Two cables and two air hoses leave a robot's tool face through a rubber grommet. A part is needed to clamp this grommet. The datum is the tool face and its axis; depths go inward.

1. It lies in a round pocket 34 mm across, with its floor at 4.5 mm depth.
2. A seat in that floor, 20.4 mm across and 2 mm deep, holds the grommet's collar: 19 mm across, 2.5 mm thick when free. The collar must be squeezed flush with the floor.
3. The grommet's neck, 15 mm across, comes out through the part. It has a flat 6.3 mm from the axis, facing 45°.
4. The floor has three M3 threads, 3.5 mm deep, on a 26 mm circle at 30°, 150° and 270°.
5. Twisting cables must not turn the grommet.
6. Nothing may stand above the tool face. Coolant splashes here.
7. 500 are needed yearly.

Squeezing the collar by 0.5 of 2.5 mm takes about 0.2 × 6 MPa × 107 mm² = 130 N, which three M3 screws give easily. A flat plate is enough. I cut it by laser from 1.52 mm stainless 304, since it lies open to coolant.

The outside is 33.4 mm, 0.3 mm clear of the pocket all round. The plate rests on the pocket's floor, so the seat's depth sets the squeeze and not the fitter's hand.

The hole is 15 mm, like the neck, but a straight edge closes it off 6.3 mm from the axis at 45°. It bears on the grommet's flat and stops it from turning, with no extra piece.

Button heads are 1.65 mm high. With the sheet that makes 3.2 mm of the 4.5 mm depth, so they stay 1.3 mm below the tool face. The 3.4 mm screw holes keep 2 mm of metal to the rim.

The part in CadQuery (millimetres):

```python
"""Outlet plate. z = 0 is its face on the pocket's floor, 4.5 mm below the tool face; Z points outward."""

import cadquery as cq

CLEARANCE = {2.5: 2.7, 3: 3.4, 4: 4.5, 5: 5.5, 6: 6.6, 8: 9, 10: 11}

OUTLET = 34
OUTLET_HOLE = 15
OUTLET_BOLTS = (26, 3, 3, 30)  # circle, count, size, first angle
OUTLET_SHEET = 1.52
GROMMET_FLAT = (6.3, 45)  # distance from the axis, and the angle that it faces


def round_plate(outside, bore, bolts, thickness):
    circle, count, size, start = bolts
    return (
        cq.Workplane("XY")
        .circle(outside / 2)
        .circle(bore / 2)
        .polarArray(circle / 2, start, 360, count)
        .circle(CLEARANCE[size] / 2)
        .extrude(thickness)
    )


def grommet_flat(z0, z1):
    across, angle = GROMMET_FLAT
    return (
        cq.Workplane("XY")
        .box(OUTLET_HOLE / 2 + 1 - across, 2 * across, z1 - z0, centered=False)
        .translate((across, -across, z0))
        .rotate((0, 0, 0), (0, 0, 1), angle)
    )


plate = round_plate(OUTLET - 0.6, OUTLET_HOLE, OUTLET_BOLTS, OUTLET_SHEET)
plate = plate.union(grommet_flat(0, OUTLET_SHEET))

result = plate
```
